Design the lower half of the clamp that holds a drone's tubular arm in its hub. Datum: the tube's axis.

The tube is 15.875 mm across. The hub's lower plate lies 13.5 below the axis. The upper half of the clamp has its flat face 0.4 above the axis. Two M2.5 bolts, 11 to each side, run upright through plates and clamp and are drawn to 0.35 N m; they must squeeze the tube. On the centre line an M2 bolt comes down through the upper half and the tube. It has to hold both halves on the tube before the arm ever reaches the hub, and it runs on through the plate.

There is room for 30 across the arm and 8 along it. In flight the clamp is loaded upright with up to 277 N. Two sit under each of four arms, so we need 1,200 a year.

Seen along the tube, this is a plain profile, so I mill it on its side from 6061-T6 flat bar in one contour, 28 wide and 5 thick, and drill it in a jig. On 5 x 15.9 mm of tube, 277 N is a pressure of 3.5 MPa.

The flat face stops 0.4 short of the axis. With the upper half that leaves a gap of 0.8, so the bolts pull on the tube and not on two faces that already touch. At 0.35 N m they give about 700 N each. Their 2.7 holes leave 1.7 mm of metal beside the bore.

The middle hole is tapped M2 through the 5.6 mm below the tube. The bolt therefore holds both halves without a nut, and its end still passes on into the plate. The upright corners are rounded to 1.5. The contour leaves them sharp, so a radius cutter takes two from each side.

CAD program (build123d, mm):

```python
"""Root clamp. The lower half at the hub, drawn upside down: z counts from the tube's axis down towards the hub's lower plate. Its middle hole is tapped, so that the cross bolt holds both halves on the arm before this goes into the hub."""

from build123d import *

CLEAR = {2: 2.2, 2.5: 2.7, 3: 3.4}  # clearance holes by thread
TUBE_D = 15.875
CLAMP_W, CLAMP_T, CLAMP_H, CLAMP_GAP, CLAMP_CORNER, BOLT_PITCH = 28, 5, 13.5, 0.4, 1.5, 22
EAR_BLEND = 1.7


def disc(d, z0, z1, mode=Mode.ADD):
    """A round boss or hole from z0 to z1, at each current location."""
    with Locations((0, 0, (z0 + z1) / 2)):
        Cylinder(d / 2, abs(z1 - z0), mode=mode)


def hole(d, z0, z1):
    disc(d, z0, z1, Mode.SUBTRACT)


def slab(w, l, z0, z1, corner=0, at=(0, 0), mode=Mode.ADD):
    """A block of w by l from z0 to z1, with upright corners rounded."""
    with BuildSketch(Plane.XY.offset(z0)) as plan:
        with Locations(at):
            RectangleRounded(w, l, corner) if corner else Rectangle(w, l)
    extrude(plan.sketch, z1 - z0, mode=mode)


def clamp_profile(wide, high, ear=None, ring=None, rise=0, foot=None):
    """Half a tube clamp above the tube's axis, seen along the tube. Above its ears it has a round back of radius ring, or a foot of that width."""
    with BuildSketch(Plane.YZ) as profile:
        Rectangle(wide, 2 * (ear or high))
        if ring:
            with Locations((0, rise)):
                Circle(ring)
        if foot:
            Rectangle(foot, 2 * high)
        Rectangle(wide, 2 * high, mode=Mode.INTERSECT)
        with Locations((0, CLAMP_GAP)):
            Rectangle(2 * wide, 2 * high, align=(Align.CENTER, Align.MAX), mode=Mode.SUBTRACT)
        if ear:
            fillet([v for v in profile.vertices() if abs(v.Y - ear) < 0.01 and abs(v.X) < wide / 2 - 0.1], EAR_BLEND)
        Circle(TUBE_D / 2, mode=Mode.SUBTRACT)
    return profile.sketch


def half_profile():
    return clamp_profile(CLAMP_W, CLAMP_H)


profile = half_profile()
thick = CLAMP_T
pitch = BOLT_PITCH
side_hole = CLEAR[2.5]
middle_hole = 2

box = profile.bounding_box()
with BuildPart() as half:
    extrude(profile, thick / 2, both=True)
    slab(thick, box.size.Y, 0, box.max.Z, CLAMP_CORNER, mode=Mode.INTERSECT)
    with GridLocations(0, pitch, 1, 2):
        hole(side_hole, 0, box.max.Z)
    hole(middle_hole, 0, box.max.Z)

result = half.part
```
